- Job: hold a small gear motor on a frame bar and let its toothed belt be tensioned.
- Datum: the motor's axis at its front face; x rearward, y ahead of the face.
- Motor: 25 mm across, 110 g, with a 10 mm boss and two M3 threads 9 mm to either side, level with the axis.
- The bar's top is 15 mm below the axis. Its slot runs along y at x = -12.3 and takes M3 nuts.
- A pulley with 26 mm flanges turns on the shaft, from y = 4.5 to 24.7.
- The belt pulls toward -x with up to 26 N. The motor must shift 3 mm either way along x.
- Outdoors, wet. 20 a year.

An angle bracket does this with one fold. I laser-cut it from 2 mm 5052-H32, fold it and paint it. The upright leg is 32 mm wide and 27 mm high, with a 10.2 mm hole for the boss and two for the screws.

The foot runs 57 mm ahead under the pulley, so both its screws, at 32 and 50 mm, can be reached beyond it. They sit in slots that allow 3 mm either way along the belt's pull. Loosen two screws, slide the bracket, and the belt is tight.

The pulley's flanges reach 13 mm below the axis, and the foot's top is also 13 mm below it, so a plain foot leaves nothing for running clearance. I therefore laser-cut a window right through the foot under the pulley, from x = -6 to 6 and from y = 11 to 26. The flanges clear its edges by at least 1 mm, and the bar below by 2 mm. The strips left beside it are 14 and 6 mm wide, and the wider one rests on the bar.

The part in FreeCAD (millimetres):

```python
"""Floor motor mount. x runs rearward, y inward from the motor's face, z up from the bar's top, 15 mm below the motor's axis; it slides to tension the belt."""

import math
import FreeCAD as App
import Part
from FreeCAD import Vector

SHEET = 2  # the sheet's thickness
CLEAR = {3: 3.4, 4: 4.5, 5: 5.5, 6: 6.2}
SLIM_MOTOR_BOSS, SLIM_MOTOR_CIRCLE = 10, 18
BAR = 15
HALF = BAR / 2
FRAME_REAR = 442
MID_Z = 209.5
FLOOR_Z = 239
NOSE = (303, FLOOR_Z)
FLOOR_DRIVE_C, FLOOR_MOTOR_Y, FLOOR_MOTOR_Z, FLOOR_MOTOR_BOLTS_Y, FLOOR_TENSION = 144, -143, 232, (-111, -93), 3
PULLEY_WINDOW_W, PULLEY_WINDOW_Y = 12, (11, 26)  # from the motor's face


def folded(x, height, foot, t, radius):
    """Section of a bent sheet at x: an upright and a foot, radius is inside the bend."""
    c = radius + t  # the bend's centre, in y and z
    k = math.sqrt(0.5)
    outer, inner = c - c * k, c - radius * k
    edges = [
        Part.LineSegment(Vector(x, 0, height), Vector(x, 0, c)),
        Part.Arc(Vector(x, 0, c), Vector(x, outer, outer), Vector(x, c, 0)),
        Part.LineSegment(Vector(x, c, 0), Vector(x, foot, 0)),
        Part.LineSegment(Vector(x, foot, 0), Vector(x, foot, t)),
        Part.LineSegment(Vector(x, foot, t), Vector(x, c, t)),
        Part.Arc(Vector(x, c, t), Vector(x, inner, inner), Vector(x, t, c)),
        Part.LineSegment(Vector(x, t, c), Vector(x, t, height)),
        Part.LineSegment(Vector(x, t, height), Vector(x, 0, height)),
    ]
    return Part.Face(Part.Wire([e.toShape() for e in edges]))


def slot(x, y, length, d, depth):
    """A slot along x, length between its end centres, up from z = 0."""
    r, h = d / 2, length / 2
    edges = [
        Part.LineSegment(Vector(x - h, y - r, 0), Vector(x + h, y - r, 0)),
        Part.Arc(Vector(x + h, y - r, 0), Vector(x + h + r, y, 0), Vector(x + h, y + r, 0)),
        Part.LineSegment(Vector(x + h, y + r, 0), Vector(x - h, y + r, 0)),
        Part.Arc(Vector(x - h, y + r, 0), Vector(x - h - r, y, 0), Vector(x - h, y - r, 0)),
    ]
    return Part.Face(Part.Wire([e.toShape() for e in edges])).extrude(Vector(0, 0, depth))


FLOOR_MOTOR_X = NOSE[0] + math.sqrt(FLOOR_DRIVE_C ** 2 - (FLOOR_MOTOR_Z - FLOOR_Z) ** 2)

up, foot = FLOOR_MOTOR_Z - MID_Z - HALF, FLOOR_MOTOR_BOLTS_Y[1] - FLOOR_MOTOR_Y + 7
mount = folded(-20, up + 12, foot, SHEET, SHEET).extrude(Vector(32, 0, 0))

holes = [(0, SLIM_MOTOR_BOSS + 0.2)]
holes += [(x, CLEAR[3]) for x in (-SLIM_MOTOR_CIRCLE / 2, SLIM_MOTOR_CIRCLE / 2)]
cutters = [Part.makeCylinder(d / 2, SHEET + 2, Vector(x, -1, up), Vector(0, 1, 0)) for x, d in holes]

for y in FLOOR_MOTOR_BOLTS_Y:
    cutters.append(slot(FRAME_REAR - HALF - FLOOR_MOTOR_X, y - FLOOR_MOTOR_Y, 2 * FLOOR_TENSION, CLEAR[3], SHEET))

window = Part.makeBox(PULLEY_WINDOW_W, PULLEY_WINDOW_Y[1] - PULLEY_WINDOW_Y[0], SHEET,
                      Vector(-PULLEY_WINDOW_W / 2, PULLEY_WINDOW_Y[0], 0))
upright = [e for e in window.Edges if e.BoundBox.ZLength > SHEET / 2]
cutters.append(window.makeFillet(1, upright))  # the pulley's flanges run here

result = mount.cut(cutters)
Part.show(result)
```
